This shaft carries a wind turbine's blades in front and an alternator's rotor behind, in 3,000 machines a year. From the large end of the hub's seat, forward positive, it meets the hub (from 1.5 to 77.5, taper 1:8, 31 to 21.5 mm over 0 to 76, key 8 x 7 x 40 centred at 37) and its M20 x 1.5 nut and washers, 22 mm high together; a 35 mm lip seal from -2.5 to -9.5; a bearing of 35 mm bore from -14.5 to -31.5; two press-fitted rotor cores of 38 mm bore from -46 to -151, on a key 10 x 8 x 90 from -68 to -158; and a bearing of 30 mm bore from -165 to -181. A rare gust bends it with 500 N m at the front bearing and hub, braking twists it with 70 N m, and 700 N pushes it rearward onto the rear bearing.

Every fit is round and coaxial, so the shaft is turned from C45 bar between centres, with the seats ground and two keyways milled.

The gust sets the front end: 119 MPa nominal at 35 mm and 171 MPa at the taper's 31 mm root, against a yield of about 305. The root has a 1.5 mm radius and there are no ring grooves.

Diameters step so that each piece slides on from its own end. A 44 mm collar separates the cores from the front bearing. Behind the 38.04 mm core seat, a 36 mm neck lets the cores pass and forms the rear bearing's shoulder, which takes the thrust. The seal track is 34.9 mm, so the front bearing passes it without touching.

The rotor's keyway is 5 mm deep and runs 7 mm past the cores, so the key lines each one up before it grips. The hub's keyway is 4 mm deep at its middle.

The threaded end is 38 mm long for 22 mm of nut and washers.

The part in FreeCAD (millimetres):

```python
"""Shaft, forward along +Z. The large end of the hub's seat, from which the brief measures, is at Z = 10."""

import FreeCAD as App
import Part
from FreeCAD import Vector
from math import radians, sin, tan

HOUSING_L = 160
RIM_T = 8.5
BOSS_H = 10
BREAK = 0.5
FRONT_ID = 35
FRONT_W = 17
REAR_ID = 30
REAR_W = 16
JOURNAL_GRIP = 0.01
FRONT_JOURNAL, REAR_JOURNAL = FRONT_ID + JOURNAL_GRIP, REAR_ID + JOURNAL_GRIP
TRACK_D = 34.9  # the seal's track, 35 h11: the bearing passes it without touching
WAVE_GAP = 1.5
FRONT_SEAT = -3
REAR_SEAT = -6
STACK_L = 105
CORE_BORE = 38
CORE_PRESS = 0.04
KEY_W = 10
KEY_H = 8
KEY_L = 90
KEY_DEPTH = 5
KEY_LEAD = 7  # the key lines each core up before its press fit grips
TAPER_D, TAPER_END_D, TAPER_END_Z, NECK_R = 31, 21.5, 86, 1.5  # the hub's seat, taper 1:8
THREAD_D = 20
TIP_Z = 124
KEYWAY_W = 8
KEYWAY_DEPTH = 4
KEYWAY_L = 42
KEYWAY_Z = 47
COLLAR_D, COLLAR_R, NECK_D, CHAMFER = 44, 1, 36, 1
CENTRE_D, CENTRE_ANGLE = 6, 60  # centre holes
HOUSING_Z = -RIM_T - HOUSING_L
REAR_Z = HOUSING_Z - RIM_T
STACK_FRONT_Z = -36
STACK_Z = STACK_FRONT_Z - STACK_L
FRONT_BEARING_Z = FRONT_SEAT - WAVE_GAP - FRONT_W
REAR_BEARING_Z = REAR_Z - REAR_SEAT
COLLAR_Z, KEY_Z = STACK_FRONT_Z + COLLAR_R, STACK_Z - KEY_LEAD + KEY_L / 2
CENTRE_DEPTH = CENTRE_D / 2 / tan(radians(CENTRE_ANGLE / 2))


def taper_radius(z):
    return (TAPER_D + (TAPER_END_D - TAPER_D) * (z - BOSS_H) / (TAPER_END_Z - BOSS_H)) / 2


def outline(corners):
    """A face on XZ from corners (x, z) or (x, z, radius): a half section to revolve."""
    points = [Vector(corner[0], 0, corner[1]) for corner in corners]
    edges = []
    last = points[-1]
    for i, corner in enumerate(corners):
        point = points[i]
        if len(corner) == 3:
            radius = corner[2]
            before = (points[i - 1] - point).normalize()
            after = (points[i + 1] - point).normalize()
            half = before.getAngle(after) / 2
            start = point + before * (radius / tan(half))
            middle = point + (before + after).normalize() * (radius / sin(half) - radius)
            end = point + after * (radius / tan(half))
            edges.append(Part.LineSegment(last, start).toShape())
            edges.append(Part.Arc(start, middle, end).toShape())
            last = end
        else:
            edges.append(Part.LineSegment(last, point).toShape())
            last = point
    return Part.Face(Part.Wire(edges))


def keyways():
    """Middle, length, width and floor of the hub's keyway and of the rotor's."""
    return [(KEYWAY_Z, KEYWAY_L, KEYWAY_W, round(taper_radius(KEYWAY_Z) - KEYWAY_DEPTH, 1)),
            (KEY_Z, KEY_L, KEY_W, CORE_BORE / 2 - KEY_DEPTH)]


def slot(z, length, width, floor):
    """A round-ended slot along Z, cut outwards along X from its floor."""
    r = width / 2
    low, high = z - length / 2 + r, z + length / 2 - r
    a, b = Vector(floor, r, low), Vector(floor, r, high)
    c, d = Vector(floor, -r, high), Vector(floor, -r, low)
    wire = Part.Wire([
        Part.LineSegment(a, b).toShape(),
        Part.Arc(b, Vector(floor, 0, high + r), c).toShape(),
        Part.LineSegment(c, d).toShape(),
        Part.Arc(d, Vector(floor, 0, low - r), a).toShape()])
    return Part.Face(wire).extrude(Vector(KEY_H, 0, 0))


seat, front, rear, thread = (CORE_BORE + CORE_PRESS) / 2, FRONT_JOURNAL / 2, REAR_JOURNAL / 2, THREAD_D / 2
shoulder = REAR_BEARING_Z + REAR_W
shaft = outline([
    (0, REAR_BEARING_Z + CENTRE_DEPTH), (CENTRE_D / 2, REAR_BEARING_Z), (rear - CHAMFER, REAR_BEARING_Z),
    (rear, REAR_BEARING_Z + CHAMFER), (rear, shoulder), (NECK_D / 2, shoulder),
    (NECK_D / 2, STACK_Z - 3 * CHAMFER), (seat, STACK_Z), (seat, COLLAR_Z, COLLAR_R), (COLLAR_D / 2, COLLAR_Z),
    (COLLAR_D / 2, FRONT_BEARING_Z), (front, FRONT_BEARING_Z, COLLAR_R), (front, FRONT_SEAT - CHAMFER), (TRACK_D / 2, FRONT_SEAT),
    (TRACK_D / 2, BOSS_H - CHAMFER), ((TRACK_D - BREAK) / 2, BOSS_H), (TAPER_D / 2, BOSS_H, NECK_R),
    (TAPER_END_D / 2, TAPER_END_Z), (thread, TAPER_END_Z),
    (thread, TIP_Z - CHAMFER), (thread - CHAMFER, TIP_Z), (CENTRE_D / 2, TIP_Z), (0, TIP_Z - CENTRE_DEPTH),
]).revolve(Vector(0, 0, 0), Vector(0, 0, 1), 360)
for z, length, width, floor in keyways():
    shaft = shaft.cut(slot(z, length, width, floor))

result = shaft
Part.show(result)
```
